Please design the pin on which a robot's suspension arm swings. The arm hangs in a fork with two legs, each 10 mm thick and 27.4 mm apart, so 47.4 mm over the outside. Both legs are reamed to 10 mm in line. Between them sits the arm with two flanged plastic bushes of 10 mm bore and 10 mm length, 27 mm over their flanges.

The arm swings through 11 degrees, slowly, for years, with no grease. The pin carries 300 N standing and up to 900 N when the robot crosses a sill. About half of that comes from the drive wheel, whose middle is 57.5 mm outboard of the arm's; the rest comes from a castor in line with the arm. Only the pin keeps the arm from tilting. It must go in from one side and come out again with hand tools when the bushes are worn. The floor below is mopped, so expect damp. Two in each robot, 2,000 a year.

The bores fix the diameter, so the questions are strength, wear and how it stays in. The wheel's half of the load tilts the arm with 450 N × 57.5 mm = 25,900 N mm. The bushes' middles are 17 mm apart, so this puts 1,520 N more on the outer bush, 1,970 N in all, and pulls the inner one the other way. Taken as a beam between the legs' middles, the pin then bears on the outer leg with 1,140 N, 10.2 mm from the middle of the bush, which gives 11,600 N mm. On a 9.95 mm pin that is 120 MPa, low for C45. The outer bush sees 1,970 / 100 = 20 MPa at a sill and a third of that standing, so the bushes must be of a filled grade rated above 20 MPa.

It is turned from bar and zinc-plated against damp. The 9.95 mm diameter leaves room for the zinc and lets the pin slide in by hand.

A head of 14 × 2.5 mm stops it on one side. On the other, a groove of 8 mm diameter takes an E-clip, which comes off with a screwdriver. Head and clip are 47.7 mm apart, 0.3 mm more than the fork, so the clip is never forced. The tail runs 3.5 mm past the grip and has a 0.8 mm chamfer to find the bushes.

CAD program (build123d, mm):

```python
"""Pivot pin."""

from build123d import *

E_CLIP = {10: (8, 16, 1), 6: (5, 11, 0.7)}  # DIN 6799 by shaft: groove, outside, thickness
PIVOT_D = 10
PIN_PLAY = 0.05
FORK_GAP = 27.4
FORK_LEG = 10
UP = (Align.CENTER, Align.CENTER, Align.MIN)


def turned(*profile):
    """A body of revolution about z from its half section, given as (radius, z)."""
    with BuildPart() as body:
        with BuildSketch(Plane.XZ):
            Polygon(*profile, align=None)
        revolve(axis=Axis.Z)
    return body.part


def make_sleeve(outside, bore, length):
    """A ring that stands on z = 0; here it cuts the clip's groove."""
    with BuildPart() as sleeve:
        Cylinder(outside / 2, length, align=UP)
        Hole(bore / 2)
    return sleeve.part


FORK_W = FORK_GAP + 2 * FORK_LEG
PIN_GRIP, PIN_HEAD, PIN_TAIL = FORK_W + 0.3, 2.5, 3.5


def pin_profile(d, grip, head_d, head):
    """From the tip to the top of the head, whose underside is z = 0; without the clip's groove."""
    r, tip = (d - PIN_PLAY) / 2, -grip - PIN_TAIL
    return [(r - 0.8, tip), (r, tip + 0.8), (r, 0), (head_d / 2, 0), (head_d / 2, head)]


def clevis_pin(d, grip, head_d, head):
    groove, _, clip = E_CLIP[d]
    with BuildPart() as pin:
        add(turned((0, -grip - PIN_TAIL), *pin_profile(d, grip, head_d, head), (0, head)))
        add(Pos(0, 0, -grip - clip - 0.05) * make_sleeve(2 * d, groove, clip + 0.05), mode=Mode.SUBTRACT)
    return pin.part


PIVOT_PIN = (PIVOT_D, PIN_GRIP, PIVOT_D + 4, PIN_HEAD)

result = clevis_pin(*PIVOT_PIN)
```
